The outboard face of a cart wheel is open, and soil would reach the axle's end and its retainer. Design the cover. Distances are from the middle of the tread, positive outboard.

- The hub's web has its face at +1.25 mm, with two 3.9 mm through holes, 39 mm either side of the axis. You can fix from the inboard side through them; the web is 2.5 mm thick.
- The rim's end face is at +16.5 mm and starts at a radius of 67 mm.
- The tyre surrounds the cover with a 135.6 mm opening, and its side is at +19 mm.
- The axle ends at +18.7 mm on the centreline and must not touch.

No fixing may show from outside. The cover gets knocked by kerbs and pots. We use 40,000 a year.

Hidden fixings mean bosses on the inside. The cap is injection moulded in polypropylene with a 1.8 mm wall and is 135 mm across, so it has 0.3 mm of clearance in the tyre's opening.

Its short skirt sits on the rim's end face at +16.5 mm. The face is level with the tyre's side at the edge and rises 3 mm to the middle. That stiffens it against knocks and leaves 1.5 mm over the axle's end.

Two bosses reach down to the web at +1.25 mm and take 3.5 x 13 mm tapping screws from inboard. After the 2.5 mm web, 10.5 mm of screw is left to bite, three times its diameter. The pilot holes narrow from 2.8 to 2.5 mm, and the bosses taper too, so that the moulding releases.

At their roots the bosses' walls are 2.5 mm thick, behind a 1.8 mm face. On a smooth face they would leave two sink marks that give the fixings away, so the mould is spark-eroded to a coarse texture, about 4.5 µm Ra, to hide them. The texture covers the whole face, as two coarse patches would give the fixings away too. The face lies nearly square to the mould's opening, so the texture doesn't hold the moulding back; the skirt stays smooth.

The model, in CadQuery:

```python
"""Wheel cap."""

import math

import cadquery as cq

WHEEL_W = 38
HUB_W = 33
HUB_WALL = 2.5
CAP_R = 67.5
CAP_CROWN = 3
CAP_WALL = 1.8
CAP_SCREW_R = 39
CAP_BOSS_D = 7.5
CAP_PILOT = 2.8

face = WHEEL_W / 2


def crown_mid(r, top):
    """Middle point of a crown arc that leaves the axis level at height top."""
    sphere_r = (r**2 + CAP_CROWN**2) / (2 * CAP_CROWN)
    a = math.atan2(CAP_CROWN, r)
    return (sphere_r * math.sin(a), top - sphere_r * (1 - math.cos(a)))


outer_r = CAP_R - 0.1
inner_r = CAP_R - CAP_WALL - 0.1
outer_top = face + CAP_CROWN
inner_top = outer_top - CAP_WALL

# The whole outer face is moulded with a spark-eroded texture, about 4.5 µm Ra, which isn't modelled
cap = (
    cq.Workplane("XZ")
    .moveTo(0, outer_top)
    .threePointArc(crown_mid(outer_r, outer_top), (outer_r, face))
    .lineTo(CAP_R, HUB_W / 2)
    .lineTo(CAP_R - CAP_WALL, HUB_W / 2)
    .lineTo(inner_r, face - CAP_WALL)
    .threePointArc(crown_mid(inner_r, inner_top), (0, inner_top))
    .close()
    .revolve(360, (0, 0, 0), (0, 1, 0))
)

boss_h = face + CAP_CROWN / 2 - HUB_WALL / 2 - 0.5
boss = cq.Solid.makeCone(CAP_BOSS_D / 2 - 0.2, CAP_BOSS_D / 2, boss_h)
pilot = cq.Solid.makeCone(CAP_PILOT / 2, CAP_PILOT / 2 - 0.15, boss_h - 1)
for x in (-CAP_SCREW_R, CAP_SCREW_R):
    foot = cq.Vector(x, 0, HUB_WALL / 2)
    cap = cap.union(cq.Workplane(obj=boss.translate(foot)))
    cap = cap.cut(cq.Workplane(obj=pilot.translate(foot)))

result = cap
```
